- Datum: the upright axis round which a small antenna frame turns; x forward, y to the left.
- The piece is the frame's upper floor. It holds the upper bearing and the servo that turns the frame.
- Bearing: a plastic bush, 8 mm barrel, pressed in from below. Side load up to 70 N.
- Servo: hangs shaft down with its shaft at x −25.2, y 0, for the gears to mesh. Case 39.8 × 19.8 mm, long side along y, centred at y −10. Four 2.2 mm screws on 48 × 10 mm.
- Side plates: inner faces at y ±58, 3 mm thick, slots at x −26 (12.9 long) and x 28 (6.6 long).
- Corner braces: at x ±41 to ±44, room for tabs from y ±38 to ±44.4.
- A spacer's tab, 12.7 × 3 mm, comes up at x 14.
- A 12 mm strap passes at x −12.7, 8 mm inside either side plate.
- Dry outdoor use; 400 a year.

This floor sets the gears' centre distance, so bearing seat and servo opening belong in one piece, cut in one setting. It is 3 mm plywood, laser cut.

The bush's hole is reamed to 7.9 mm, a 0.1 mm press. Under 70 N the wood sees 70 / (8 × 3) = 2.9 MPa.

The servo's opening is 40.5 × 20.5 mm, with 1.5 mm pilots for its screws. Between opening and bush 11 mm of wood remain. Behind the opening there are 5.5 mm.

Tabs go through both side plates and into the corner braces, so the deck is glued on all four corners. A cut-out 76 mm wide opens the front, from 12.5 mm ahead of the axis. A tongue 25.4 mm wide stays in its middle, because the spacer's slot at x 14 needs wood in front of it. Two slots of 12.7 × 3.2 mm take the strap.

The part in CadQuery (millimetres):

```python
"""Upper deck."""

import cadquery as cq

T = 3
PLAY = 0.2  # of a tab in its slot
SLOT = T + PLAY
TAB, SHORT_TAB = 12.7, 6.4
PILOT = 1.5  # for screws of 2.2
SIDE_L = 88
ARM_GAP = 116
UPPER_TABS = ((-26, TAB), (28, SHORT_TAB))  # x, length
BAY_W, BAY_R = 76, 3  # the front cut-out: width, corner radius
UPPER_BAY_X, LOWER_BAY_X = 12.5, 18.5
STRAP_X, STRAP_Y = -12.7, 50
SPACER_W, CENTRE_SPACER_X = 25.4, 14
SERVO_MID = 10
SERVO_SEAT, SERVO_HOLES = (40.5, 20.5), (48, 10)
MODULE = 0.7
FIXED_TEETH, SERVO_TEETH = 24, 48
CENTRES = MODULE * (FIXED_TEETH + SERVO_TEETH) / 2
BUSH_D = 8
BUSH_PRESS = 0.1
BUSH_SEAT = BUSH_D - BUSH_PRESS
BOTH = (-1, 1)
PAN_SERVO_HOLES = [(-CENTRES + b * SERVO_HOLES[1] / 2, -SERVO_MID + a * SERVO_HOLES[0] / 2) for a in BOTH for b in BOTH]


def deck_blank(tabs, bay_x):
    """The deck with its tabs, the front cut-out and its tongue, the spacer's slot, the bush's seat and the strap slots."""
    blank = cq.Workplane("XY").rect(SIDE_L - 2 * T, ARM_GAP).extrude(T)
    end_tabs = (
        cq.Workplane("XY")
        .rarray(1, BAY_W + SHORT_TAB - PLAY, 1, 2)
        .rect(SIDE_L, SHORT_TAB - PLAY)
        .extrude(T)
    )
    blank = blank.union(end_tabs)
    for x, length in tabs:
        blank = blank.union(cq.Workplane("XY").center(x, 0).rect(length, ARM_GAP + 2 * T).extrude(T))
    bay = (
        cq.Workplane("XY")
        .center(bay_x + SIDE_L / 2, 0)
        .rect(SIDE_L, BAY_W)
        .extrude(T)
        .edges("|Z")
        .fillet(BAY_R)
    )
    tongue = (
        cq.Workplane("XY")
        .center(CENTRE_SPACER_X, 0)
        .rect(2 * (LOWER_BAY_X - CENTRE_SPACER_X), SPACER_W)
        .extrude(T)
    )
    return (
        blank.cut(bay)
        .union(tongue)
        .faces(">Z")
        .workplane(origin=(0, 0, 0))
        .pushPoints([(CENTRE_SPACER_X, 0)])
        .rect(SLOT, TAB + PLAY)
        .cutThruAll()
        .pushPoints([(STRAP_X, -STRAP_Y), (STRAP_X, STRAP_Y)])
        .rect(TAB, SLOT)
        .cutThruAll()
        .pushPoints([(0, 0)])
        .circle(BUSH_SEAT / 2)
        .cutThruAll()
    )


deck = (
    deck_blank(UPPER_TABS, UPPER_BAY_X)
    .faces(">Z")
    .workplane(origin=(0, 0, 0))
    # seat of a standard-size servo
    .pushPoints([(-CENTRES, -SERVO_MID)])
    .rect(SERVO_SEAT[1], SERVO_SEAT[0])
    .cutThruAll()
    .pushPoints(PAN_SERVO_HOLES)
    .circle(PILOT / 2)
    .cutThruAll()
)

result = deck
```
